- One of two halves that lie flat together and form a drone's rotor arm. The other half holds the nut of an M3 cross screw.
- Datum: r from the aircraft's vertical axis, z from mid-height of the body.
- Root: two 2 mm body plates with inner faces at z = ±11. Each has slots 5.08 mm long and 10.08 mm wide at r = 50.5 and 60.5, and ends outboard at r = 66.2.
- Tip: two 5 mm motor plates with inner faces at z = 30 and 46. Each has slots 4.1 mm long and 10.25 mm wide at r = 185 and 211, and they end inboard at r = 174.5. Cross screw: r = 198, z = 38.
- Propellers sweep from r = 109 outward, below z = 8 and above z = 69.
- Posts at the tip leave 5.9 mm beside the joint plane.
- Six motor leads, 2 mm thick, must reach the body protected.
- Load on the pair: 40 N upward at r = 198.
- Lowest practical mass. 1,600 a year.

The arm must climb 38 mm between the propellers, carry 40 N and hide six leads. Cut on edge from plate, the climb is only an outline.

- **Material:** 7075-T6, for stiffness and strength at a plate price.
- **Hollow:** a 1 mm skin and 2 mm rims, 2.5 mm at the root. The closed pair keeps 66% of a solid bar's vertical stiffness at 40% of its section, and the hollow is the lead duct.
- **Stress:** just below the upper bend the pair is about 19 mm high, so 40 x 100 / 365 = 11 MPa.
- **Lead mouth:** at r = 170.5, just inboard of the motor plates. It is 6.5 mm long, for three leads side by side.
- **Solid places:** the root prongs, and 10 mm round the cross screw, which would crush a thin skin.
- **Bond:** a recess 0.1 mm deep from r = 70 to 160 holds the epoxy. Root and tip meet dry, so glue adds nothing to their thickness.
- **Process:** routed in one set-up, since all pockets open to the joint face. The stock is 6 mm plate, and the joint face is skimmed first, in the same set-up, to bring the half to 5 mm: stock plate varies by more than the root slots' 0.08 mm play. Tab corners are relieved for the cutter.

CAD program (FreeCAD, mm):

```python
"""Screw arm, drawn flat: x is the brief's r, y is the brief's z + 51, and z is the thickness, with the joint face at z = 5."""

import FreeCAD as App
import Part
from FreeCAD import Vector
from math import acos, copysign, sin, tan

SIDES = (-1, 1)
M3_CLEAR = 3.2
TAB_SINK = 0.2
CORNER = 0.85
CLINCH_D = 4.2  # hole for an M3 press nut
BOTTOM_Z, BODY_T, BODY_GAP = 38, 2, 22
FLOOR_Z = BOTTOM_Z + BODY_T
ROOF_Z = FLOOR_Z + BODY_GAP
DECK_Z = ROOF_Z + BODY_T
MOTOR_R = 396 / 2
ARM_T, ARM_H, ARM_Z = 5, 16, 89
ROOT_R, SHOULDER_R, TIP_R = 46, 66.5, 218
ROOT_TABS, ROOT_TAB_L = (50.5, 60.5), 5
BOND_R, BOND_GAP = (70, 160), 0.1  # the epoxy lies in a recess of the screw half, so that the halves meet dry at root and tip
TIP_TAB_R, TIP_TAB_L = 13, 4
EXIT_H, DUCT_MOUTH_DEPTH, DUCT_MOUTH_R, DUCT_MOUTH_L = 9, 2.3, 170.5, 6.5  # the leads run between the halves, from the mouth to the exit in the root
DUCT_LINE = [(ROOT_R - 4, 51), (81.5, 51, 28), (108, ARM_Z, 34), (DUCT_MOUTH_R, ARM_Z)]
NOTCH_H, NOTCH_L = 6, 5
ARM_SKIN, ARM_RIM, ROOT_RIM, HOLLOW_CORNER = 1, 2, 2.5, 3.5  # each half is a channel, and the pair a closed box
CROSS_WEB, TIP_POCKET_L = 10, 8.5  # solid round the cross screw, and hollow again beyond it
PLATE_T = 5


def outline(corners, radius=0):
    """A face through corners (x, y) or (x, y, own radius)."""
    stops = []
    for a, b, c in zip(corners[-1:] + corners[:-1], corners, corners[1:] + corners[:1]):
        at, r = Vector(*b[:2]), b[2] if len(b) > 2 else radius
        if not r:
            stops.append((at,))
            continue
        back, on = (Vector(*a[:2]) - at).normalize(), (Vector(*c[:2]) - at).normalize()
        half = acos(back.dot(on)) / 2
        middle = (back + on).normalize()
        stops.append((at + back * (r / tan(half)), at + middle * (r / sin(half) - r), at + on * (r / tan(half))))
    edges = []
    for here, there in zip(stops, stops[1:] + stops[:1]):
        if len(here) == 3:
            edges.append(Part.Arc(*here).toShape())
        edges.append(Part.LineSegment(here[-1], there[0]).toShape())
    return Part.Face(Part.Wire(edges))


def rounded_rectangle(x, y, length, height, radius):
    """A face centred on (x, y)."""
    l, h = length / 2, height / 2
    return outline([(x - l, y - h), (x + l, y - h), (x + l, y + h), (x - l, y + h)], radius)


def prism(face, z, height):
    """The face, drawn at z = 0, lifted to z and extruded upward."""
    return face.translated(Vector(0, 0, z)).extrude(Vector(0, 0, height))


def tab(middle, length, z, height):
    """The corners of a tab on an edge at z, going outward into a plate of that height."""
    height -= copysign(TAB_SINK, height)
    return [(middle - length / 2, z), (middle - length / 2, z + height, 0.3), (middle + length / 2, z + height, 0.3), (middle + length / 2, z)]


def arm_half(duct_side):
    """One 5 mm half of an arm, flat: x is r, y is the height; its hollow, which is the lead duct, opens to +z or -z."""
    top, low = ARM_Z + ARM_H / 2, ARM_Z - ARM_H / 2
    upper = [c for r in ROOT_TABS for c in tab(r, ROOT_TAB_L, ROOF_Z, BODY_T)]
    lower = [c for r in ROOT_TABS for c in tab(r, ROOT_TAB_L, FLOOR_Z, -BODY_T)]
    tip_upper = [c for s in SIDES for c in tab(MOTOR_R + s * TIP_TAB_R, TIP_TAB_L, top, PLATE_T)]
    tip_lower = [c for s in SIDES for c in tab(MOTOR_R + s * TIP_TAB_R, TIP_TAB_L, low, -PLATE_T)]
    back = [(ROOT_R, ROOF_Z), *upper, (SHOULDER_R, ROOF_Z), (SHOULDER_R, DECK_Z), (77.5, DECK_Z, 22), (103, top, 36), *tip_upper, (TIP_R, top, 0.5)]
    belly = [(ROOT_R, FLOOR_Z), *lower, (SHOULDER_R, FLOOR_Z), (SHOULDER_R, BOTTOM_Z), (85, BOTTOM_Z, 33), (112.5, low, 34), *tip_lower, (TIP_R, low, 0.5)]
    # each root has the angle that turns the seam of its cylinder into the open
    body_edges = ((ROOF_Z + 0.65 * CORNER, 90), (FLOOR_Z - 0.65 * CORNER, -90))
    tip_edges = ((top + 0.65 * CORNER, 90), (low - 0.65 * CORNER, -90))
    roots = [(r + s * (ROOT_TAB_L / 2 + 0.65 * CORNER), z, turn) for r in ROOT_TABS for s in SIDES for z, turn in body_edges]
    roots += [(MOTOR_R + t * TIP_TAB_R + s * (TIP_TAB_L / 2 + 0.65 * CORNER), z, turn) for t in SIDES for s in SIDES for z, turn in tip_edges]
    roots += [(SHOULDER_R - 0.65 * CORNER, z, turn) for z, turn in body_edges]
    exit_z, web = DUCT_LINE[0][1], MOTOR_R - CROSS_WEB / 2
    floor = [(50, exit_z - 2.5), (61, FLOOR_Z + ROOT_RIM, 5), (85.4, FLOOR_Z + ROOT_RIM, 28), (111.4, low + ARM_RIM, 36), (web, low + ARM_RIM, HOLLOW_CORNER)]
    roof = [(50, exit_z + 2.5), (61, ROOF_Z - ROOT_RIM, 5), (76.6, ROOF_Z - ROOT_RIM, 24), (104, top - ARM_RIM, 34), (web, top - ARM_RIM, HOLLOW_CORNER)]

    half = prism(outline(belly + back[::-1]), 0, ARM_T)
    for x, y, turn in roots:
        relief = Part.makeCylinder(CORNER, ARM_T, Vector(x, y, 0))
        relief.rotate(Vector(x, y, 0), Vector(0, 0, 1), turn)
        half = half.cut(relief)

    # notch in the tip, with a round end
    notch_x = TIP_R - NOTCH_L + NOTCH_H / 2
    half = half.cut(Part.makeCylinder(NOTCH_H / 2, ARM_T, Vector(notch_x, ARM_Z, 0)))
    half = half.cut(Part.makeBox(NOTCH_L, NOTCH_H, ARM_T, Vector(notch_x, ARM_Z - NOTCH_H / 2, 0)))

    # the leads turn out to both sides here
    half = half.cut(prism(rounded_rectangle(ROOT_R, exit_z, 17, EXIT_H, 2), 0, ARM_T))

    hollow_z = ARM_SKIN if duct_side > 0 else 0
    tip_pocket = rounded_rectangle(web + CROSS_WEB + TIP_POCKET_L / 2, ARM_Z, TIP_POCKET_L, ARM_H - 2 * ARM_RIM, HOLLOW_CORNER)
    for face in (outline(floor + roof[::-1]), tip_pocket):
        half = half.cut(prism(face, hollow_z, ARM_T - ARM_SKIN))

    mouth_z = ARM_T - DUCT_MOUTH_DEPTH if duct_side > 0 else 0
    mouth = DUCT_MOUTH_R - DUCT_MOUTH_L / 2
    half = half.cut(Part.makeBox(DUCT_MOUTH_L, ARM_H + 2, DUCT_MOUTH_DEPTH, Vector(mouth, low - 1, mouth_z)))
    funnel = outline([(mouth - 5, ARM_Z - 3), (mouth + 1, ARM_Z - 8), (mouth + 1, ARM_Z + 8), (mouth - 5, ARM_Z + 3)])
    half = half.cut(prism(funnel, mouth_z, DUCT_MOUTH_DEPTH))

    hole_r = M3_CLEAR / 2 if duct_side > 0 else CLINCH_D / 2  # the second half takes an M3 press nut
    half = half.cut(Part.makeCylinder(hole_r, ARM_T, Vector(MOTOR_R, ARM_Z, 0)))
    return half.removeSplitter()


start, end = BOND_R
half = arm_half(1)
half = half.cut(Part.makeBox(end - start, ARM_Z + ARM_H, BOND_GAP, Vector(start, 0, ARM_T - BOND_GAP)))

result = half.removeSplitter()
Part.show(result)
```
